Front end cap of a 28 mm square stepper motor for robot wrists: three motors per robot, 600 caps a year.

Datum: the stator's front face, forward positive. The stator has a 16 mm bore, and the rotor in it runs with only 0.08 mm of air gap, its end 2 mm behind the face. Coil ends stand 1.6 mm forward, between 17.9 and 23.4 mm across. The cap holds a 5 × 13 × 4 mm ball bearing from 1 to 5 mm, and ahead of it a 5 × 12 × 3 mm shaft seal against reducer grease.

In front, an adapter has a 22 mm locating bore and M2.5 screws on a 23 mm square that reach 4 mm into the cap. Tie screws from the motor's rear arrive on the same square, also 4 mm deep.

An air gap of 0.08 mm leaves no room for a bearing that sits off centre. The cap therefore centres itself in the stator's bore with a 16 mm boss, 1.5 mm long, which stops 0.5 mm short of the rotor. The 13 mm bearing seat is bored inside that boss, in the same setting, and leaves a wall of 1.5 mm. I machine the cap from 6061.

Front and rear screws share four M2.5 holes, threaded right through. They need 4 + 4 mm, so a body 9 mm thick keeps their tips 1 mm apart.

Round the boss, a ring-shaped room out to 24.5 mm and 3.5 mm deep clears the coil ends. In front, a 22 mm spigot, 1.5 mm high, enters the adapter. The seal's seat starts at its tip, and 2.5 mm of metal with a 10 mm bore remain between seal and bearing. All the seats have lead-ins, so that bearing and seal start straight.

The model, in OpenSCAD:

```openscad
// Small front cap. Forward is +z; z = 0 is the face that meets the adapter, and the stator's front face lies at z = -9.

$fn = 96;
eps = 0.01;

// lead-ins and edge chamfers; on short pilots
LEAD = 0.5;
SHORT_LEAD = 0.3;
SLIP = 0.03;  // off a spigot's diameter

function square_of(side) = [for (p = [[1, 1], [-1, 1], [-1, -1], [1, -1]]) p * side / 2];

MINI = 28;
MINI_CLIP = 1;
MINI_HOLES = square_of(23);
MINI_PILOT = 22;
MINI_PILOT_HEIGHT = 1.5;
MINI_FRONT = 9;
MINI_BORE = 16;
MINI_BOSS = 1.5;
MINI_COIL_ROOM = [24.5, 3.5];
MINI_BEARING = [5, 13, 4];  // 695
MINI_CAP_BORE = 10;
MINI_SEAL = [5, 12, 3];
MINI_INSET = 1;  // the bearings lie this far inside the caps' faces

module drill(points, d, start, end) {
    for (p = points)
        translate([p[0], p[1], min(start, end)])
            cylinder(d = d, h = abs(end - start));
}

// A bore with a lead-in at its mouth.
module seat(d, start, end, lead = LEAD) {
    way = sign(end - start);
    rotate_extrude()
        polygon([
            [0, start - way * eps],
            [d / 2 + lead, start - way * eps],
            [d / 2 + lead, start],
            [d / 2, start + way * lead],
            [d / 2, end],
            [0, end]
        ]);
}

// A locating boss on z, with a lead-in at its tip; its root sinks into the body by eps.
module spigot(d, start, end, lead = LEAD) {
    way = sign(end - start);
    r = (d - SLIP) / 2;
    rotate_extrude()
        polygon([
            [0, start - way * eps],
            [r, start - way * eps],
            [r, end - way * lead],
            [r - lead, end],
            [0, end]
        ]);
}

module clipped(side, clip) {
    hull() {
        square([side, side - 2 * clip], center = true);
        square([side - 2 * clip, side], center = true);
    }
}

difference() {
    union() {
        difference() {
            translate([0, 0, -MINI_FRONT])
                linear_extrude(MINI_FRONT)
                    clipped(MINI, MINI_CLIP);
            // the room for the coils
            drill([[0, 0]], MINI_COIL_ROOM[0], -MINI_FRONT - eps, -MINI_FRONT + MINI_COIL_ROOM[1]);
        }
        spigot(MINI_PILOT, 0, MINI_PILOT_HEIGHT, SHORT_LEAD);
        // the boss that enters the stator
        spigot(MINI_BORE, -MINI_FRONT + MINI_COIL_ROOM[1], -MINI_FRONT - MINI_BOSS, SHORT_LEAD);
    }
    // the bearing's seat
    seat(MINI_BEARING[1], -MINI_FRONT - MINI_BOSS, -MINI_FRONT + MINI_BEARING[2] + MINI_INSET);
    drill([[0, 0]], MINI_CAP_BORE, -MINI_FRONT, MINI_PILOT_HEIGHT);
    seat(MINI_SEAL[1], MINI_PILOT_HEIGHT, MINI_PILOT_HEIGHT - MINI_SEAL[2], SHORT_LEAD);
    drill(MINI_HOLES, 2.5, eps, -MINI_FRONT - eps);
}
```
